A player slides and twists this rod to move four figures on a small foosball table.

Positions are from the middle of the row of figures.

- Figures are moulded round the rod at 38.5 and 115.5 mm to each side. Each must hold 90 N along the rod and 0.5 N·m.
- Two plastic bearings, 8.3 mm in bore, reach from 188.5 to 202.5 mm to each side of the table's middle. The rod slides 50 mm either way and must never leave them.
- A handle begins at 284 mm on one side and takes 58 mm of rod. Two nubs, 2.5 mm in diameter, face each other 19 mm inside it.
- A child may lean on the handle with 80 N, 327 mm from the middle, with the rod drawn out. No permanent bend is allowed.
- A soft plug with a 5.3 mm stem closes the other end.
- The rod runs dry and should be light. 40,000 a year.

Leaning on the handle sets the section. Drawn out, the load acts 327 + 50 - 202.5 = 174.5 mm from the bearing. Tube of 7.94 x 1.5 mm has a section modulus of 41.8 mm³, so 80 N gives 334 MPa. Annealed 304 stainless would yield at about 210 MPa, so I specify it quarter-hard, at about 515 MPa. Solid bar would be 18 % stronger but over 60 % heavier.

The rod is 635 mm long: 342 mm to the handle's end and 293 mm to the free end. At full pull 40 mm still stands beyond the far bearing.

Five pairs of dimples, 2.5 mm wide and 1 mm deep, key the figures and the handle. At the end figure they leave a modulus of about 34 mm³, so at most 80 x 174.5 x 0.91 / 34 = 374 MPa. None reaches a bearing. Both ends have a 0.4 mm outer chamfer, to enter the bearings and the handle. The tube is cut, dimpled in a jig and polished.

The part in CadQuery (millimetres):

```python
"""Four-man rod."""

import cadquery as cq

ROD_D = 7.938
ROD_CHAMFER = 0.4
ROD_WALL = 1.5
ROD_TIP, HANDLE_AT = 293, 284  # from the middle of the row of figures
ROD_IN_HANDLE = 58
HANDLE_KEY_AT = 19
FIGURE_PITCH = {1: 0, 3: 115, 4: 77}
DIMPLE_D, DIMPLE_POINT, DIMPLE_LAND = 2.5, 0.75, 0.25  # a pair of dimples keys each figure, stop and handle
STOP_AT = 114


def row(count):
    """Where the figures stand along a rod."""
    return [(k - (count - 1) / 2) * FIGURE_PITCH[count] for k in range(count)]


def both(*values):
    return [side * value for value in values for side in (-1, 1)]


def rod_dimples(count):
    return [-HANDLE_AT - HANDLE_KEY_AT, *row(count), *(both(STOP_AT) if count == 1 else [])]


def dimple_pair():
    """Two drill points that face each other across a rod along Y."""
    r = DIMPLE_D / 2
    x = ROD_D / 2 - DIMPLE_LAND
    return (
        cq.Workplane("XY")
        .polyline([(x - DIMPLE_POINT, 0), (x, r), (x + 1, r), (x + 1, 0)])
        .close()
        .revolve(360, (0, 0), (1, 0))
        .mirror("YZ", union=True)
    )


count = 4

tube = (
    cq.Workplane("XZ", origin=(0, ROD_TIP, 0))
    .circle(ROD_D / 2)
    .circle(ROD_D / 2 - ROD_WALL)
    .extrude(ROD_TIP + HANDLE_AT + ROD_IN_HANDLE)
    .edges("%CIRCLE")
    .edges(cq.selectors.RadiusNthSelector(-1))
    .chamfer(ROD_CHAMFER)
)
for y in rod_dimples(count):
    tube = tube.cut(dimple_pair().translate((0, y, 0)))

result = tube
```
